A row of green LEDs behind a robot's black front panel has to show as one even strip of light. The panel is 3 mm thick and leans back 33.7° from upright at this place. It has a slot 280.6 mm long and 10 mm high, whose long faces are level; the LED board stands upright behind it and comes within a few millimetres of the slot's upper edge. Design the window that fills the slot and can't be pushed out forward. It is wiped clean now and then, carries no load, and is needed 400 times a year.

The window has the same section from end to end, so an extruded acrylic profile, sawn to 280 mm, is enough. A year's need is 400 × 0.28 = 112 m, too little to justify an injection mould. The acrylic must be an opal grade, which passes and spreads the light and stands wiping; a clear one would show each LED as a dot.

The front part is 9.8 mm high with level upper and lower faces, like the slot's, which leaves 0.1 mm on each side; the length leaves 0.3 mm at each end. Its face follows the panel's slope and stands 0.5 mm proud, so that a small error in fitting doesn't leave a dirt-catching step inward.

Behind the panel the profile widens by 2.1 mm above and below into a flange 2 mm thick. It stops the bar from coming out forward and gives the glue a hidden face. The flange slopes with the panel, and so stays clear of the upright board.

CAD program (CadQuery, mm):

```python
"""Light bar, drawn in its place on the robot: the origin is on the floor under the robot's middle, the front is at -y and z points up."""

import math
import cadquery as cq

LENGTH = 1180
NOSE = -LENGTH / 2
RIM, BEVEL_H, BEVEL_IN = 239, 18, 12
SHELL_T = 3
BAR_L, BAR_Z = 280, (225, 235)


def crease_z(inset):
    return RIM - BEVEL_H - inset * math.tan(math.atan2(BEVEL_IN, BEVEL_H) / 2)


def bevel_y(z, inset):
    """Of the front bevel at height z, inset from its outer face."""
    return NOSE + inset + (z - crease_z(inset)) * BEVEL_IN / BEVEL_H


BAR_SECTION = [(bevel_y(z, inset), z) for z, inset in ((BAR_Z[0] + 0.1, -0.5), (BAR_Z[0] + 0.1, SHELL_T), (BAR_Z[0] - 2, SHELL_T), (BAR_Z[0] - 2, SHELL_T + 2),
                                                       (BAR_Z[1] + 2, SHELL_T + 2), (BAR_Z[1] + 2, SHELL_T), (BAR_Z[1] - 0.1, SHELL_T), (BAR_Z[1] - 0.1, -0.5))]

result = cq.Workplane("YZ").polyline(BAR_SECTION).close().extrude(BAR_L / 2, both=True)
```
